A guide robot's 9.5 kg battery must slide out backward for a change, and this part carries it. Take as datum the point on the floor plate under the battery's centre, x forward. The battery's flange measures 290 x 135 mm, with four M5 screws at 276 x 100. Frame rails stand at y 97 on both sides, and a cross-brace between them, at x -321 to -285, starts 93 mm above the plate. The battery is 165 mm high, so for a change the brace is freed by its four M5 screws and slides out backward first. At the front, two studs on the plate at x 146, y 80 each way have 11 mm necks and 20 mm heads whose undersides lie 4.5 mm up. At the rear, the plate has M6 threads at x -335, y 60 each way. The charging dock pushes forward with 20 N, 59 mm up, through a rubber buffer with an M6 stud, whose front face lies at x -357. Make 300 a year.

The battery needs a flat sled, a handle and something to back the buffer. One sheet with one bend gives all three: S235, 4 mm, laser-cut, folded and zinc plated.

It is 190 mm wide, which leaves 2 mm a side between the rails. At 4 mm thick it slides under the stud heads with 0.5 mm to spare, and takes the battery's M5 threads directly. Two open slots at the front edge, 11.6 mm wide and flared to 17, find the studs unseen, so the sled itself needs a key only at its two rear screws; the brace's four come out as well.

The rear lip is 85 mm high and stands behind the brace, which slides out over it with 8 mm to spare. The battery's top lies 169 mm up on the sled, so the brace must be out before the sled is pulled. It has a 90 x 20 mm grip slot, and above it the hole for the buffer's stud. The dock's push bends the lip most 34 mm further down, where the grip slot leaves 108 mm of width, with 20 x 34 / 288 = 2.4 MPa, so the base sets the thickness.

The model, in FreeCAD:

```python
"""Battery drawer. Slides on the floor plate between the rails. Its forks run under two studs, and its lip is the grip and backs the dock contacts."""

import math

import FreeCAD as App
import Part
from FreeCAD import Vector

HALF_L = 385
SKIRT_Z = 27
CLEAR = {3: 3.4, 4: 4.5, 5: 5.5, 6: 6.6, 8: 9}
SKIN_T = 1.5
CONTACT_Z = (74, 98)
BLOCK = (104, 68, 12)
DOCK_BUFFER = (25, 15)
DOCK_SQUEEZE = 0.5
BATTERY_SCREWS = (276, 100)
DRAWER_T, DRAWER_W, DRAWER_X1, DRAWER_LIP, DRAWER_GRIP, DRAWER_GRIP_Z = 4, 190, 157, 85, (90, 20), 33  # the battery slides out backward on it
DRAWER_X0 = SKIN_T + BLOCK[2] + DOCK_BUFFER[1] - DOCK_SQUEEZE - HALF_L
DRAWER_SCREWS = [(-335, -60), (-335, 60)]
DRAWER_STUDS = [(146, -80), (146, 80)]
STUD_SLOT = 11.6
STUD_MOUTH = 17
SIDES = (-1, 1)


def grid(dx, dy):
    return [(i * dx / 2, j * dy / 2) for i in SIDES for j in SIDES]


def bent(x0, x1, height, thickness, radius):
    """Section of a sheet that runs along x from x0 to x1, with a lip up to that height at x0, bent with that inside radius."""
    outer = radius + thickness
    cx, cz = x0 + outer, outer

    def arc(r, start, end):
        middle = Vector(cx - r * math.sqrt(0.5), 0, cz - r * math.sqrt(0.5))
        return Part.Arc(start, middle, end).toShape()

    outer_top, outer_end = Vector(x0, 0, cz), Vector(cx, 0, 0)
    inner_top, inner_end = Vector(x0 + thickness, 0, cz), Vector(cx, 0, thickness)
    floor = Part.makePolygon([outer_end, Vector(x1, 0, 0), Vector(x1, 0, thickness), inner_end])
    lip = Part.makePolygon([inner_top, Vector(x0 + thickness, 0, height), Vector(x0, 0, height), outer_top])
    return Part.Face(Part.Wire([
        arc(outer, outer_top, outer_end),
        *floor.Edges,
        arc(radius, inner_end, inner_top),
        *lip.Edges,
    ]))


def fork(width, reach, mouth):
    """Face of a slot from the origin out along x, with a flared mouth."""
    flank = [(0, width / 2), (reach / 2, width / 2), (reach, mouth / 2)]
    points = [Vector(x, -y, 0) for x, y in flank] + [Vector(x, y, 0) for x, y in flank[::-1]]
    end = Part.Arc(points[-1], Vector(-width / 2, 0, 0), points[0]).toShape()
    return Part.Face(Part.Wire([end, *Part.makePolygon(points).Edges]))


def slot(length, width):
    """Face of a slot with round ends, along y in the YZ plane."""
    y, r = (length - width) / 2, width / 2
    return Part.Face(Part.Wire([
        Part.LineSegment(Vector(0, -y, -r), Vector(0, y, -r)).toShape(),
        Part.Arc(Vector(0, y, -r), Vector(0, y + r, 0), Vector(0, y, r)).toShape(),
        Part.LineSegment(Vector(0, y, r), Vector(0, -y, r)).toShape(),
        Part.Arc(Vector(0, -y, r), Vector(0, -y - r, 0), Vector(0, -y, -r)).toShape(),
    ]))


DOCK_BUFFER_Z = sum(CONTACT_Z) / 2

section = bent(DRAWER_X0, DRAWER_X1, DRAWER_LIP, DRAWER_T, DRAWER_T)
drawer = section.translated(Vector(0, -DRAWER_W / 2, 0)).extrude(Vector(0, DRAWER_W, 0))

cutters = []
for x, y in DRAWER_STUDS:
    stud_slot = fork(STUD_SLOT, DRAWER_X1 - DRAWER_STUDS[0][0], STUD_MOUTH)
    cutters.append(stud_slot.translated(Vector(x, y, 0)).extrude(Vector(0, 0, DRAWER_T)))
for points, diameter in ((DRAWER_SCREWS, CLEAR[6]), (grid(*BATTERY_SCREWS), 5)):
    for x, y in points:
        cutters.append(Part.makeCylinder(diameter / 2, DRAWER_T, Vector(x, y, 0)))
grip = slot(*DRAWER_GRIP).translated(Vector(DRAWER_X0, 0, DRAWER_GRIP_Z))
cutters.append(grip.extrude(Vector(DRAWER_T, 0, 0)))
cutters.append(Part.makeCylinder(CLEAR[6] / 2, DRAWER_T, Vector(DRAWER_X0, 0, DOCK_BUFFER_Z - SKIRT_Z), Vector(1, 0, 0)))

result = drawer.cut(cutters).removeSplitter()
Part.show(result)
```
